A NEMA 17 motor (345 g, M3 holes on a 31 mm square, 22 mm pilot) drives the sliding bed of a desktop printer by a belt, and this upright plate carries it. Taking the rear wall's inner face and the floor's top as datum, the motor's axis lies 29 mm ahead and 22.5 mm up; the belt runs forward with up to 70 N, and the motor must slide 2 mm along it for tightening. The floor has a 20 x 6 mm slot centred 29 mm ahead, the wall an M4 hole 19 mm up with 9 x 6 mm slots 12.5 mm above and below it (the hole 1.2 mm off their line, away from the motor), and moving parts come to within 52 mm of the wall, pass 50 mm above the floor, and at the wall itself need everything over 40 mm kept free. We build 100 printers a year, with one plate in each.

The belt pulls parallel to the plate and close beside it, so 6 mm MDF takes it mostly edgewise. It is routed in one set-up.

A 20 mm tenon into the floor sits directly under the motor and takes the belt force. Two 9 mm tenons and an M4 screw in a T-slot hold the plate to the rear wall and stop it tipping.

The pilot opening and the four screw holes are drawn out by 2 mm along the belt, so the motor slides without turning. The pilot slot is 22.4 mm high, which keeps the motor at its height.

The plate ends 50.5 mm from the wall, clear of the moving parts. Its top is at 42.5 mm and falls to 39 mm at the wall, below the free zone. The tightest place is between the T-slot and the pilot opening, where less than 2 mm of board remains.

CAD program (FreeCAD, mm):

```python
"""Y motor plate. x runs back, with the rear wall's inner face at 127; y runs up, with the floor's top at 20."""

import FreeCAD as App
import Part
from FreeCAD import Vector

SIDES = (-1, 1)
DOWN = 180
RIGHT = 270
T = 6
RELIEF_R, RELIEF_IN = 1.1, 0.7  # corner reliefs for the 2 mm router bit
TENON, TENON_AT, LONG_TENON = 9, 12.5, 20
TEE_WIDTH, TEE_DEPTH, TEE_NUT_AT = 4.2, 15, 5.5
M3_HOLE = 3.4
NUTS = {2: (4, 1.6), 3: (5.5, 2.4), 4: (7, 3.2), 5: (8, 4.7), 8: (13, 6.8)}  # ISO 4032: across flats, height
MOTOR_HOLES = 31
MOTOR_PILOT = 22
PILOT_SEAT, MOTOR_SLIDE = MOTOR_PILOT + 0.4, 2  # a belt is tightened by sliding its motor, by up to two teeth
REAR_Y = 127
WALL_H = 67
NOTCH_DEPTH = 7
FLOOR_Z = 20
CHEEK_X = 7.5
Y_PLATE_Y, Y_PLATE_Z = 76.5, 62.5
Y_PLATE_SCREW = (1.2 - CHEEK_X, 39)  # off the plate's middle, so that its nut clears the motor
Y_MOTOR_Y = 98
Y_MOTOR_Z = 42.5


def at(x, y, angle=0):
    return App.Placement(Vector(x, y, 0), App.Rotation(Vector(0, 0, 1), angle))


def outline(*points):
    """A plate through the points."""
    corners = [Vector(x, y, 0) for x, y in points]
    return Part.Face(Part.makePolygon(corners + corners[:1])).extrude(Vector(0, 0, T))


def slot(length, d, x, y):
    """A slot along x, with its length between the centres of its ends."""
    a, b, r = x - length / 2, x + length / 2, d / 2
    sides = [
        Part.LineSegment(Vector(a, y - r, 0), Vector(b, y - r, 0)),
        Part.Arc(Vector(b, y - r, 0), Vector(b + r, y, 0), Vector(b, y + r, 0)),
        Part.LineSegment(Vector(b, y + r, 0), Vector(a, y + r, 0)),
        Part.Arc(Vector(a, y + r, 0), Vector(a - r, y, 0), Vector(a, y - r, 0)),
    ]
    return Part.Face(Part.Wire([s.toShape() for s in sides])).extrude(Vector(0, 0, T))


def tenon(plate, length, place):
    """A tenon on an edge, with relieved roots."""
    tongue = Part.makeBox(length, T, T, Vector(-length / 2, 0, 0))
    plate = plate.fuse(tongue.transformed(place.toMatrix())).removeSplitter()
    relief = Part.makeCylinder(RELIEF_R, T, Vector(length / 2 + RELIEF_IN, RELIEF_IN, 0))
    for hole in (relief, relief.mirror(Vector(0, 0, 0), Vector(1, 0, 0))):
        plate = plate.cut(hole.transformed(place.toMatrix()))
    return plate


def tee_slot(plate, place):
    """The way of an M4 screw into an edge, and the pocket of its nut."""
    flats, height = (v + 0.2 for v in NUTS[4])
    pocket = height + RELIEF_R
    for tool in (
        Part.makeBox(TEE_WIDTH, 2 * TEE_DEPTH, T, Vector(-TEE_WIDTH / 2, -TEE_DEPTH, 0)),
        Part.makeBox(flats, pocket, T, Vector(-flats / 2, -TEE_NUT_AT - pocket, 0)),
        slot(flats, 2 * RELIEF_R, 0, -TEE_NUT_AT - RELIEF_R),
    ):
        plate = plate.cut(tool.transformed(place.toMatrix()))
    return plate


def edge_joint(plate, place):
    """The usual joint on the plate that butts: a T-slot between two tenons."""
    for s in SIDES:
        plate = tenon(plate, TENON, place * at(s * TENON_AT, 0))
    return tee_slot(plate, place)


def motor_slots(plate, x, y):
    """The NEMA 17 face of a belt's motor, drawn out along the belt."""
    plate = plate.cut(slot(MOTOR_SLIDE, PILOT_SEAT, x, y))
    for i in SIDES:
        for j in SIDES:
            plate = plate.cut(slot(MOTOR_SLIDE, M3_HOLE, x + i * MOTOR_HOLES / 2, y + j * MOTOR_HOLES / 2))
    return plate


plate = outline((Y_PLATE_Y, FLOOR_Z), (REAR_Y, FLOOR_Z), (REAR_Y, WALL_H - NOTCH_DEPTH - 1), (REAR_Y - TENON, Y_PLATE_Z), (Y_PLATE_Y, Y_PLATE_Z))
plate = edge_joint(plate, at(REAR_Y, Y_PLATE_SCREW[1], RIGHT))
plate = tenon(plate, LONG_TENON, at(Y_MOTOR_Y, FLOOR_Z, DOWN))
plate = motor_slots(plate, Y_MOTOR_Y, Y_MOTOR_Z)

result = plate.removeSplitter()
Part.show(result)
```
